A chiller sends cold water to laboratory machines. Its largest load is piped to two ball valves, one for supply and one for return. This part carries the water from a valve to the customer's pipe.

- Valve end: Rp1 female thread, 15 mm deep, behind which the valve's bore is 25 mm.
- Load end: R1 male thread to ISO 7-1, in line with the valve, ending 60 mm beyond the valve's outer face.
- Each thread engages by 14 mm.
- Flow 50 L/min, which the part must not throttle; pressure up to 6.3 bar.
- Water at 10 to 25 °C, sometimes distilled.
- A pull of 200 N in any direction at the load end.
- 1,200 a year, two in each chiller.

The part has to lengthen a valve by 60 mm and end in an R1 thread. One-inch pipe, 33.7 mm outside, is only just larger than the 33.25 mm thread, so the lathe merely faces and threads it. Stainless 304, passivated, doesn't rust in distilled water.

The length is 60 + 14 = 74 mm. The 27.3 mm bore is wider than the valve's 25 mm.

The 3.2 mm wall is there for the threads, which taper: under their roots 1.5 mm is left at the gauge plane and 1.2 mm at the tip, where a 2 mm wall would leave nothing. A sideways pull of 200 N puts 200 × 0.06 = 12 N m on the thread at the valve's mouth. With a section modulus of 930 mm³ that is 13 MPa.

Each thread is 17 mm long. Between them 39 mm of plain pipe stays free for a wrench. Both ends are the same, so the piece can't be fitted the wrong way round.

CAD program (OpenSCAD, mm):

```openscad
// Load nipple.

$fn = 96;

G1 = 33.249;
PIPE_D = 33.7;  // 1 inch pipe, ISO 1127
PIPE_BORE = 27.3;
LEAD_IN = 1.5;  // chamfers down to the threads' roots
ENGAGE = 14;  // how far the pipe threads are screwed in
SPARE_THREAD = 3;  // how much further they are cut
LARGE_VALVE_LENGTH = 74;
LARGE_VALVE_OUT = 223;
OUTLET_OUT = 320;
OUTLET_L = OUTLET_OUT - LARGE_VALVE_OUT - LARGE_VALVE_LENGTH / 2 + ENGAGE;

// A profile of (diameter, z) corners, revolved about z.
module turn(corners) {
    rotate_extrude()
        polygon([for (c = corners) [c[0] / 2, c[1]]]);
}

length = OUTLET_L;
land = ENGAGE + SPARE_THREAD;

low = [
    [PIPE_BORE, 0],
    [G1 - 2 * LEAD_IN, 0],
    [G1, LEAD_IN],
    [G1, land],
    [PIPE_D, land + 0.5]
];
high = [for (i = [len(low) - 1 : -1 : 0]) [low[i][0], length - low[i][1]]];

turn(concat(low, high));
```
